Under a mower's belly, a lid of 86 × 172 mm with 8 mm corner radii closes the battery bay, and this gasket seals it against hose water. All positions are from the lid's centre. The lid's wall is 2.5 mm thick at the rim. Four screws at ±27 and ±69 mm pass through collars of 7.5 mm diameter, which stop the lid 2 mm from the chassis. Each collar stands on a flat boss of 14 mm, level with the lid's rim. The chassis opening is 76 × 110 mm, with two lobes 20 mm wide that reach out to 68 mm for the strap. The battery, 70 × 104 mm, stands through the joint in the middle. A strap 14 mm wide holds it and reaches 67 mm to each side along the lid's length. The lid comes off when the battery is changed. The yearly number is 20,000.

Closed-cell foam seals a long plastic rim without much force from four screws. At 3 mm free thickness it is squeezed to 2 by the collars, a third, so an owner can't crush it by tightening too far.

The outline is the lid's own. The opening leaves 2 mm beside the battery and 5 mm at its ends, with two lobes 24 mm wide that reach out to 72 mm for the strap. The narrowest band is still 6 mm, more than twice the lid's wall. Its outer 5 mm lie on the chassis, and the lid's wall presses there.

Each collar gets an 8 mm hole with foam all round it, so water that creeps along a screw stops there. The flat shape is cut from sheet on a steel-rule die.

CAD program (CadQuery, mm):

```python
"""Battery gasket, flat on z = 0 at its free thickness. The lid's centre is at x = 86, y = 0, and the lid's length runs along y."""

import cadquery as cq

BATTERY_BOX = [(129, 86, 8), (43, 86, 8)]
BATTERY_SCREWS = [(59, 69), (113, 69)]
GASKET, GASKET_STOP = (3, 2), 7.5  # free and squeezed; the collars that limit the squeeze
PACK, PACK_X, STRAP_Y = (70, 104, 42), 86, 60


def mirrored(points):
    """Each point of the right side, and its twin on the left."""
    return [(p[0], side * p[1], *p[2:]) for p in points for side in (1, -1)]


def gasket_opening():
    x, y = PACK[0] / 2 + 2, PACK[1] / 2 + 5
    plane = cq.Workplane("XY", origin=(PACK_X, 0, 0))
    strap = plane.rect(2 * 12, 2 * (STRAP_Y + 12)).extrude(GASKET[0])
    return plane.rect(2 * x, 2 * y).extrude(GASKET[0]).union(strap).edges("|Z").fillet(3)


(x1, y1, corner), (x0, _, _) = BATTERY_BOX

gasket = (
    cq.Workplane("XY", origin=((x0 + x1) / 2, 0, 0))
    .rect(x1 - x0, 2 * y1)
    .extrude(GASKET[0])
    .edges("|Z")
    .fillet(corner)
    .cut(gasket_opening())
    .faces(">Z")
    .workplane(origin=(0, 0, 0))
    .pushPoints(mirrored(BATTERY_SCREWS))
    .hole(GASKET_STOP + 0.5)
)

result = gasket
```
